Please design the ring that connects the cage bars at the end of a four-pole induction rotor. Each rotor needs two, so we buy 600 a year.

Distances count outward from the end face of the rotor core. 26 copper bars, 4.2 mm across, stand out of the core on a 66 mm circle and end at 10 mm. Every bar needs a sound electrical joint to the ring. At least 1.5 mm next to the core must stay open.

A steel support ring with a 72 mm bore closes over the outside from 3 to 10 mm, and its floor bears on the outer face at 10 mm. It is there to help hold the ring together at speed, so it must sit tight. Inside runs a sleeve 51.07 mm across, which the ring must not touch. The rotor turns at up to 30,000 rpm.

The ring has to conduct well and still hold together at 30,000 rpm. Its rim moves at 113 m/s, and a free hoop at that speed sees 8,900 × 113² = 114 MPa; the holes weaken the ring further. Plain copper softened by brazing should not carry that, so the ring is turned from chromium-copper. The outside is 72.04 mm, 0.04 mm over the support ring's bore, so the steel shares the load from the start.

The 26 holes are 4.3 mm and go right through. That leaves 0.05 mm round each bar, a gap that draws the braze in. Outside the holes only 0.9 mm of copper is left, and the steel backs it.

With four poles and 26 bars the ring carries 1 / (2 sin 13.8°) = 2.1 times a bar's current. At 8 mm long and with a 52 mm bore, it has 46 mm² beside a hole against 13.9 mm² in a bar. Its current density is thus about 0.6 of the bar's. The bore clears the sleeve by nearly 0.5 mm.

The model, in OpenSCAD:

```openscad
// End ring. Its axis is Y; y = 0 is the face toward the core, 2 mm out from the core's end face, and y = 8 is the outer face.

$fn = 192;

SHRINK = 0.04;
BARS = 26;
BAR_R = 33;
BAR_HOLE = 4.3;
END_RING_D = 72;
END_RING_BORE = 52;
END_RING_L = 8;

module bar_holes() {
    for (k = [0 : BARS - 1])
        rotate(k * 360 / BARS)
            translate([BAR_R, 0])
                circle(d = BAR_HOLE);
}

module end_ring() {
    linear_extrude(height = END_RING_L)
        difference() {
            circle(d = END_RING_D + SHRINK);
            circle(d = END_RING_BORE);
            bar_holes();
        }
}

rotate([-90, 0, 0])
    end_ring();
```
